This part turns with the rotor of a viscometer. It carries the drive, the end stops of a measuring flag and a spring's anchor, and it marks each turn for a light sensor. Datum: rotor axis, angles anticlockwise from above.

- Rotor flange below, with a 7.8 mm spigot 2 mm high and two M2 screws at (0, ±6).
- Two stop pins, 3 mm thick, on a 17 mm radius, with 2.05 mm knurled pegs. The flag, 3 mm wide, points to 180° at zero. It must stop after 80° clockwise and 5° anticlockwise. The pins are brass. The motor's link turns the rotor by the anticlockwise stop's pin, 17 to 19 mm above the disc.
- Spring anchor at (14.85, 4), with a 3.05 mm knurled peg.
- Light fork: a 5 mm gap, open from 22.7 to 30.5 mm from the axis. One light pulse a turn.
- Up to 60 rpm; worst torque 70 N mm.
- 1,500 a year.

A flat disc of 2 mm aluminium does all of this and leaves 1.5 mm on each side in the fork's gap. Its diameter is 55 mm: the rim reaches 4.8 mm into the fork and stays 3 mm off its floor. A slot 3 mm wide and 6 mm deep runs in past the fork's tips, so the light is free once a turn.

The pin angles follow from the flag. Flag and pin touch when their centre lines are asin(3 / 17) = 10.2° apart, so the pins stand at 195.2° and 89.8°.

I laser cut the blank and then drill or ream the small holes. The 2 mm and 3 mm holes must be true, because the knurled pegs are pressed in with 0.05 mm of overlap. At 70 N mm a pin takes about 4 N. The link pushes up to 19 mm above the disc, so the 2 mm peg bends under 78 N mm, at about 100 MPa, which brass bears. The M2 screws pass through 2.4 mm holes, and the centre hole is 8 mm.

The model, in build123d:

```python
"""Drive disc."""

from math import asin, cos, degrees, radians, sin
from build123d import *

CLEAR = {2: 2.4, 2.5: 2.9, 3: 3.4, 4: 4.5, 6: 6.6}
QUILL_NECK = 8
DISC_SCREWS = [(0, -6), (0, 6)]
DISC_D = 55
DISC_T = 2
DISC_SLOT = (3, 6)
PIN_D = 3
PIN_R = 17
PEG_D = 2
STUD_PEG = 3
STUD_FLAT = 0.5
STUD_Y = 4
FLAG_W = 3
HAIR_T = 0.1
HAIR_PITCH = 1.7
HAIR_HALF_TURNS = 9
HAIR_R = 4.2
HAIR_LAST = 13.2
TWIST = (-5, 80)
HAIR_RADII = [HAIR_R + k * HAIR_PITCH / 2 for k in range(HAIR_HALF_TURNS)] + [HAIR_LAST]
HAIR_END = 2 * HAIR_LAST - HAIR_RADII[-2]
STUD_X = HAIR_END - HAIR_T / 2 - STUD_FLAT
FLAG_REACH = degrees(asin((FLAG_W + PIN_D) / 2 / PIN_R))
PIN_ANGLES = (180 - TWIST[0] + FLAG_REACH, 180 - TWIST[1] - FLAG_REACH)  # the flag stops on the pins
PINS = [(PIN_R * cos(radians(a)), PIN_R * sin(radians(a))) for a in PIN_ANGLES]


def holes(places, d):
    with Locations(*places):
        Hole(d / 2)


with BuildPart() as disc:
    with BuildSketch():
        Circle(DISC_D / 2)
        with Locations((0, -DISC_D / 2)):
            Rectangle(DISC_SLOT[0], 2 * DISC_SLOT[1], mode=Mode.SUBTRACT)
    extrude(amount=DISC_T)
    holes([(0, 0)], QUILL_NECK)
    holes(DISC_SCREWS, CLEAR[2])
    holes(PINS, PEG_D)
    holes([(STUD_X, STUD_Y)], STUD_PEG)

result = disc.part
```
